Please design the plate that takes the whole mooring load under a 2 m data buoy. Measure from the centre of the mooring eye, with height upward.

It spans two vertical pipe legs, 60.3 mm outside, centred 380 mm to either side. Two cross webs, 8 mm thick, meet its middle from front and back between 55 and 175 mm up. A flat ballast tray is welded on its top edge at 175 mm.

The eye is bored to 50 mm for two bushes. On each face it carries a welded cheek, 84 mm across and 6.35 mm thick, and then a 4 mm bush flange. All of that goes into a shackle jaw of 36 mm. The ring in the shackle passes 63 mm from the eye's centre.

The pull is 12.5 kN, downward or up to 30° off. It lives in seawater. We need 24 a year.

The jaw sets the thickness. Cheeks and flanges take 20.7 of its 36 mm, so 12.7 mm plate leaves 2.6 mm of play. I use 316 for seawater and weldability, cut by laser. The eye is cut to size through plate and cheeks together after welding, so that the bushes line up.

As a beam between the legs, the plate carries 6.25 kN × 350 mm = 2.19 kN·m at its middle. The 150 mm of plate above the eye has a modulus of 47,600 mm³, which gives 46 MPa. At quarter span the depth is 120 mm and the stress 36 MPa, so the ends need no more depth than the webs.

Below that band the edges slope in to a lobe of 52 mm radius round the eye. It leaves 27 mm of metal under the bore, sheared at 12,500 / (2 × 27 × 12.7) = 18 MPa, and clears the ring by 11 mm. Pull square to the plate passes up into the cross webs, but first it bends the plate below them. At 30° it is 6.25 kN, and the shackle, stiff that way, brings it in some 65 mm below the eye's centre, so 120 mm below the webs: 0.75 kN·m. Spread at 45° from the cheek's width, it meets about 190 mm of plate with a modulus of 5,100 mm³. That gives 147 MPa, the plate's highest stress, against a yield of 205 MPa.

The part in FreeCAD (millimetres):

```python
"""Mooring plate. It spans two legs, and takes the mooring at the origin. It is drawn lying flat, with height along Y."""

import math
import FreeCAD as App
import Part
from FreeCAD import Vector

HEAVY = 12.7
LEG_PIPE = (60.3, 5.5)
LEG_R = 380
WEB_H = 120
EYE_DROP = 175
EYE_LOBE = 52
EYE_D = 50


def polar(r, angle):
    return r * math.cos(math.radians(angle)), r * math.sin(math.radians(angle))


half, waist = LEG_R - LEG_PIPE[0] / 2, EYE_DROP - WEB_H
lean = math.degrees(math.atan2(waist, half / 2) + math.asin(EYE_LOBE / math.hypot(waist, half / 2)))
tx, ty = polar(EYE_LOBE, lean - 90)

points = [(tx, ty), (half / 2, waist), (half, waist), (half, EYE_DROP), (-half, EYE_DROP), (-half, waist), (-half / 2, waist), (-tx, ty)]
outline = Part.makePolygon([Vector(x, y, 0) for x, y in points])
lobe = Part.Arc(Vector(-tx, ty, 0), Vector(0, -EYE_LOBE, 0), Vector(tx, ty, 0)).toShape()
plate = Part.Face(Part.Wire(outline.Edges + [lobe])).extrude(Vector(0, 0, HEAVY))
plate = plate.cut(Part.makeCylinder(EYE_D / 2, HEAVY + 2, Vector(0, 0, -1)))

result = plate
Part.show(result)
```
